Job: the pin a clamp jaw turns on. 100 a year.

It lies in 25 mm reamed bores of two frame plates, each 20 mm thick and 64 mm apart. Put the datum on the pin's axis, midway between the plates. The jaw rides on two 25 mm bushes, from 6 to 31 mm either side of that middle, and loads them with 20.9 kN together while it swings about 11°. Grease has to reach the gap between the bushes from a standard M8 × 1 nipple at the outer end.

A flat bar, 10 mm thick, is screwed to the outer plate's outside face, 52 mm from the middle. Its lower edge runs 8.2 mm above the pin's axis, and it must keep the pin from turning and from sliding out. The pin goes in from the outer side and may reach 90 mm outward. Mud and water get at it.

Bending decides the steel. Each bush passes 10.45 kN to a plate whose middle is 23.5 mm further out, which makes 246 N m and a nominal stress under 200 MPa even at the grease hole. 42CrMo4 takes this and can be hardened against the bushes. The pin is turned, hardened and ground to 24.95 mm.

It is 122 mm long, from 2 mm beyond the inner plate to 16 mm beyond the outer one. There a slot 11 mm wide, cut down to 8 mm above the axis, takes the 10 mm bar. Its floor stops rotation and its sides stop end movement, so the pin needs no head or circlip.

A 6 mm drilling runs in from the threaded outer end to just past the middle. A 3 mm cross hole leads from it to the gap between the bushes. Both ends are chamfered 1 mm to enter the bores.

The part in build123d (millimetres):

```python
"""Pivot pin."""

import functools
import math
from build123d import *

M8_FINE = (8, 1)
PLAY = 0.05  # off the shaft in a running or slip fit
CROSS_T = 20
CROSS_GAP = 64
CROSS_OUT = CROSS_GAP / 2 + CROSS_T
PIVOT_D = 25
KEEPER_T = 10
KEEPER_FLAT = 8
PIVOT_OUT = KEEPER_T + 6  # the pivot pin's end beyond the outer cross plate
DOWN = (0, 0, -1)


def facing(at, way):
    """The place at a point whose z runs along way."""
    return Plane(at, z_dir=way).location


def drilled(at, along, d, depth, **more):
    return dict(at=tuple(at), along=tuple(along), d=d, depth=depth, **more)


def tapped(at, along, thread, length):
    core = thread[0] - thread[1]
    return drilled(at, along, round(core, 1) if core <= 13 else round(2 * core) / 2, length + 2 * thread[1], tap=thread[0], pitch=thread[1], tap_depth=length)


def hole_tool(hole):
    """What a drill, with its reamer, tap or countersink, takes away."""
    r, depth = hole.get("ream", hole["d"]) / 2, hole["depth"]
    mouth = [(r, -0.5)]
    if "tap" in hole:
        mouth = [(hole["tap"] / 2, -0.5), (hole["tap"] / 2, hole["tap_depth"]), (r, hole["tap_depth"])]
    elif "countersink" in hole:
        mouth = [(hole["countersink"] / 2 + 0.5, -0.5), (r, hole["countersink"] / 2 - r)]
    floor = [(r, depth)] if 2 * r - hole["d"] < 0.4 else [(r, depth - 0.5), (hole["d"] / 2, depth - 0.5), (hole["d"] / 2, depth)]
    outline = [(0, -0.5), *mouth, *floor, (0, depth + floor[-1][0] / math.tan(math.radians(hole.get("angle", 118) / 2)))]
    return Solid.revolve(Face(Wire.make_polygon([(x, 0, z) for x, z in outline])), 360, Axis.Z).moved(facing(hole["at"], hole["along"]))


def cut_holes(holes):
    add([hole_tool(hole) for hole in holes], mode=Mode.SUBTRACT)


def turned(outline, mode=Mode.ADD, axis=Axis.Z):
    """A closed outline of (radius, height), revolved."""
    corners = [(r, 0, h) if axis == Axis.Z else (r, h, 0) for r, h in outline]
    revolve(Face(Wire.make_polygon(corners)), axis=axis, mode=mode)


def solid_of(outline):
    """A turned solid from its outside, end to end."""
    turned([(0, outline[0][1]), *outline, (0, outline[-1][1])])


def chamfered(r, z0, z1, edge):
    """The outside of a round from z0 to z1, with both ends chamfered."""
    step = math.copysign(edge, z1 - z0)
    return [(r - edge, z0), (r, z0 + step), (r, z1 - step), (r - edge, z1)]


PIVOT_OUTLINE = chamfered((PIVOT_D - PLAY) / 2, CROSS_OUT + PIVOT_OUT, -CROSS_OUT - 2, 1)
KEEPER_SLOT = (CROSS_OUT - 0.5, KEEPER_T + 1)
PIVOT_HOLES = [
    tapped((0, 0, CROSS_OUT + PIVOT_OUT), DOWN, M8_FINE, 8),
    drilled((0, 0, CROSS_OUT + PIVOT_OUT), DOWN, 6, CROSS_OUT + PIVOT_OUT + 2),
    drilled((0, PIVOT_D / 2, 0), (0, -1, 0), 3, PIVOT_D / 2)]


@functools.cache
def make_pivot_pin():
    with BuildPart() as pin:
        solid_of(PIVOT_OUTLINE)
        with Locations((0, KEEPER_FLAT, KEEPER_SLOT[0])):
            Box(PIVOT_D, PIVOT_D, KEEPER_SLOT[1], align=(Align.CENTER, Align.MIN, Align.MIN), mode=Mode.SUBTRACT)
        cut_holes(PIVOT_HOLES)
    return pin.part


result = make_pivot_pin()
```
